- 16,000 a year, four on each quadcopter.
- Holds three motor leads, each 0.9 mm thick, against the underside of an arm, above a turning propeller.
- The arm is aluminium, 4.5 mm wide and 2 mm thick, with square edges.
- At the clip's place each edge has a round notch, 0.8 mm in radius and 0.35 mm deep.
- The propeller's hub tops out 8 mm below the arm's underside; keep within 5 mm of the arm.
- Along the arm, 3.3 mm is free, centred on the notches.
- Must not creep along the arm under vibration.
- Pushed on from below by hand, after the leads are soldered.

The clip has to spread over the arm and close again, so it is moulded in TPU, 0.9 mm thick beside the arm and 0.8 mm under the leads. Its inside is 4.3 mm wide on a 4.5 mm arm, which keeps it tight. Two hooks close over the arm's top edges, and their sloped tops spread the clip as it is pushed up.

Below the arm is a channel 3.3 mm wide and 1.1 mm deep. Three 0.9 mm leads side by side take 2.7 mm, so they lie flat and cannot cross. The clip reaches only 1.9 mm below the arm, well above the propeller.

Friction alone could let a 3 mm long clip walk outward. A rounded rib on each inner side therefore sits in the arm's notch. The mould parts through the crests of these ribs, so they need no slide.

The model, in FreeCAD:

```python
"""Wire clip."""

import math
import FreeCAD as App
import Part
from FreeCAD import Vector

PLATE_T = 2
ARM_W = 4.5
CORNER_R = 0.8  # radius of the arm's notches and of the ribs that sit in them
CLIP_NOTCH = 0.35
SQUEEZE = 0.2  # of a soft piece where it sits
CLIP_W, CLIP_WALL, CLIP_HOOK, CLIP_HOOK_H, CLIP_WAY = 3, 0.8, 0.6, 0.9, (3.3, 1.1)


def rounded(corners):
    """A face in the YZ plane from corners (y, z, radius)."""
    edges, ends = [], []
    for before, (y, z, r), after in zip([corners[-1], *corners], corners, [*corners[1:], corners[0]]):
        p = Vector(0, y, z)
        a = (Vector(0, *before[:2]) - p).normalize()
        b = (Vector(0, *after[:2]) - p).normalize()
        half = a.getAngle(b) / 2
        start, end = p + a * (r / math.tan(half)), p + b * (r / math.tan(half))
        middle = p + (a + b).normalize() * (r / math.sin(half) - r) if r else p
        ends.append((start, middle, end))
    for (start, middle, end), following in zip(ends, [*ends[1:], ends[0]]):
        if middle != start:
            edges.append(Part.Arc(start, middle, end).toShape())
        edges.append(Part.LineSegment(end, following[0]).toShape())
    return Part.Face(Part.Wire(edges))


def both_sides(corners):
    """The corners of a half, followed by their mirror image in y."""
    return [*corners, *[(-y, z, r) for y, z, r in reversed(corners) if y]]


NOTCH_AT = ARM_W / 2 + CORNER_R - CLIP_NOTCH  # from an arm's middle to the centre of a clip's notch

arm, out, way, deep = (ARM_W - SQUEEZE) / 2, ARM_W / 2 + CLIP_WALL, CLIP_WAY[0] / 2, CLIP_WAY[1]
half = [(out, -deep - CLIP_WALL, 0.3), (out, PLATE_T + CLIP_HOOK_H, 0.1), (arm + 0.1, PLATE_T + CLIP_HOOK_H, 0), (arm - CLIP_HOOK, PLATE_T + 0.2, 0),
        (arm - CLIP_HOOK, PLATE_T, 0), (arm, PLATE_T, 0), (arm, 0, 0), (way, 0, 0), (way, -deep, 0.3)]
profile = rounded(both_sides(half)).translated(Vector(-CLIP_W / 2, 0, 0))
clip = profile.extrude(Vector(CLIP_W, 0, 0))

# ribs in the arm's notches
arm_box = Part.makeBox(CLIP_W, ARM_W, PLATE_T, Vector(-CLIP_W / 2, -ARM_W / 2, 0))
for y in (-NOTCH_AT, NOTCH_AT):
    rib = Part.makeCylinder(CORNER_R, PLATE_T, Vector(0, y, 0)).common(arm_box)
    clip = clip.fuse(rib)

result = clip.removeSplitter()
Part.show(result)
```
